In a servo's gear train this wheel takes 0.16 N m at stall from an 11-tooth pinion (module 0.3, 20°, shift +0.35) 9 mm away, at a ratio of 49:11, and hands it to a steel pinion on its own axis. Taking the underside of its teeth as z 0, the driving pinion's teeth run from z −0.45 to 1.25, and the carried pinion has ten teeth of module 0.4 (25°, shift +0.1), turned down to 4.2 mm over its lowest 1.5 mm, from z 4.65 to 6.15. A fixed hood, 7.8 mm across up to z 2.4 and under 4.7 mm above that, stands on the axis up to z 4.6; another gear's underside passes at z 6.55, and a 6.25 mm pinion turns 9 mm away from z 1.6 upward. The train is greased and sealed, and 50,000 are needed yearly.

The teeth and the pinion they drive lie 3.45 mm apart, with a fixed hood between them, so the wheel has to be a cup. Its 8.5 mm bore clears the hood by 0.35 mm. Its 10.6 mm outside leaves 0.57 mm to the pinion beside it, and the wall is 1.05 mm.

The tooth force is 0.16 / 0.00735 = 22 N. With a 1.2 mm face the root sees 22 / (1.2 × 0.3) × 3 = about 180 MPa, which brass C360 takes.

The cup is turned from both ends, broached and hobbed. Its 1.5 mm floor has a toothed hole that matches the pinion's cut-down teeth and grips their tips by 0.04 mm, so the teeth carry the torque. The top 0.4 mm of the hole is round and only 0.01 mm tight. It starts and centres the pinion as it is pressed in.

The part in build123d (millimetres):

```python
"""Second wheel."""

import math
from collections import namedtuple
from build123d import *

LEAD_IN = 0.3
Gear = namedtuple("Gear", "module teeth angle shift backlash")
WHEEL_2 = Gear(0.3, 49, 20, -0.35, 0.04)
PINION_2 = Gear(0.4, 10, 25, 0.1, 0.04)
WHEEL_2_B = 1.2
STUB_2_D = 4.2
STUB_GRIP, REGISTER_GRIP, REGISTER_H, REGISTER_LEAD = 0.04, 0.01, 0.4, 0.2
CUP_D, CUP_BORE, CUP_H, CUP_TOP = 10.6, 8.5, 6.15, 1.5  # wheel 2 is a cup over the fixed hood


def pitch_d(gear):
    return gear.module * gear.teeth


def base_d(gear):
    return pitch_d(gear) * math.cos(math.radians(gear.angle))


def tip_d(gear):
    return gear.module * (gear.teeth + 2 + 2 * gear.shift)


def root_d(gear):
    return gear.module * (gear.teeth - 2.5 + 2 * gear.shift)


def polar(radius, angle):
    return radius * math.cos(angle), radius * math.sin(angle)


def half_tooth(gear, radius):
    """Half the angle that an involute tooth spans at this radius."""
    involute = lambda a: math.tan(a) - a
    angle, base = math.radians(gear.angle), base_d(gear) / 2
    thickness = gear.module * (math.pi / 2 + 2 * gear.shift * math.tan(angle)) - gear.backlash
    return thickness / pitch_d(gear) + involute(angle) - involute(math.acos(min(base / radius, 1)))


def flank(gear, tip):
    """Root, foot, middle and tip of one flank, as (radius, angle from the tooth's middle); under the base circle it is radial."""
    root = root_d(gear) / 2
    foot = max(root, base_d(gear) / 2)
    return [(r, half_tooth(gear, r)) for r in sorted({root, foot, (foot + tip / 2) / 2, tip / 2})]


def teeth_face(gear):
    """A spur gear's section, with a tooth on +X."""
    side, step = flank(gear, tip_d(gear)), 2 * math.pi / gear.teeth
    (root, at_root), (top, at_top) = side[0], side[-1]
    with BuildLine() as tooth:
        for hand in (-1, 1):
            points = [polar(r, hand * half) for r, half in side]
            ThreePointArc(*points[-3:])
            if len(points) > 3:
                Line(*points[:2])
        ThreePointArc(polar(top, -at_top), polar(top, 0), polar(top, at_top))
        ThreePointArc(polar(root, at_root), polar(root, step / 2), polar(root, step - at_root))
    return Face(Wire([edge.rotate(Axis.Z, 360 * k / gear.teeth) for k in range(gear.teeth) for edge in tooth.edges()]))


def socket_points(pinion, stub_d):
    """Corners of the toothed hole that takes a pinion's stub, tight on its tips."""
    side = flank(pinion, stub_d - STUB_GRIP)
    tooth = [(r, -half) for r, half in side] + side[::-1]
    return [polar(r, 2 * math.pi * k / pinion.teeth + half) for k in range(pinion.teeth) for r, half in tooth]


def disc(d, z0, z1, x=0.0, y=0.0, taper=0.0, mode=Mode.ADD):
    """A round boss or hole, d across at z0, that narrows by its taper toward z1."""
    with BuildSketch(Plane.XY.offset(z0)) as section:
        with Locations((x, y)):
            Circle(d / 2)
    extrude(section.sketch, z1 - z0, taper=taper, mode=mode)


def turned(profile, x=0.0, y=0.0, mode=Mode.ADD):
    """Revolves a profile of (diameter, z) about an upright axis."""
    with BuildSketch(Plane(origin=(x, y, 0), x_dir=(1, 0, 0), z_dir=(0, -1, 0))) as section:
        with BuildLine():
            Polyline([(d / 2, z) for d, z in profile], close=True)
        make_face()
    revolve(section.sketch, Axis((x, y, 0), (0, 0, 1)), mode=mode)


def seat(d, mouth, floor, x=0.0, y=0.0, lead=LEAD_IN):
    """A blind round seat with a lead-in at its mouth."""
    way = math.copysign(lead, floor - mouth)
    turned([(0, mouth), (d + 2 * lead, mouth), (d, mouth + way), (d, floor), (0, floor)], x, y, Mode.SUBTRACT)


def at_height(shapes, z):
    return shapes.filter_by(lambda s: abs(s.bounding_box().min.Z - z) < 1e-4 and abs(s.bounding_box().max.Z - z) < 1e-4)


def socket(pinion, stub_d, z0, z1):
    """The toothed hole for a pinion's stub, under a round register that starts and centres it."""
    seat(stub_d - REGISTER_GRIP, z1, z1 - REGISTER_H, lead=REGISTER_LEAD)
    with BuildSketch(Plane.XY.offset(z0)) as section:
        Polygon(*socket_points(pinion, stub_d), align=None)
    extrude(section.sketch, z1 - z0, mode=Mode.SUBTRACT)


with BuildPart() as wheel:
    extrude(teeth_face(WHEEL_2), WHEEL_2_B)
    disc(CUP_D, WHEEL_2_B, CUP_H)
    chamfer(at_height(wheel.edges(), CUP_H), LEAD_IN)
    disc(CUP_BORE, 0, CUP_H - CUP_TOP, mode=Mode.SUBTRACT)
    socket(PINION_2, STUB_2_D, CUP_H - CUP_TOP, CUP_H)

result = wheel.part
```
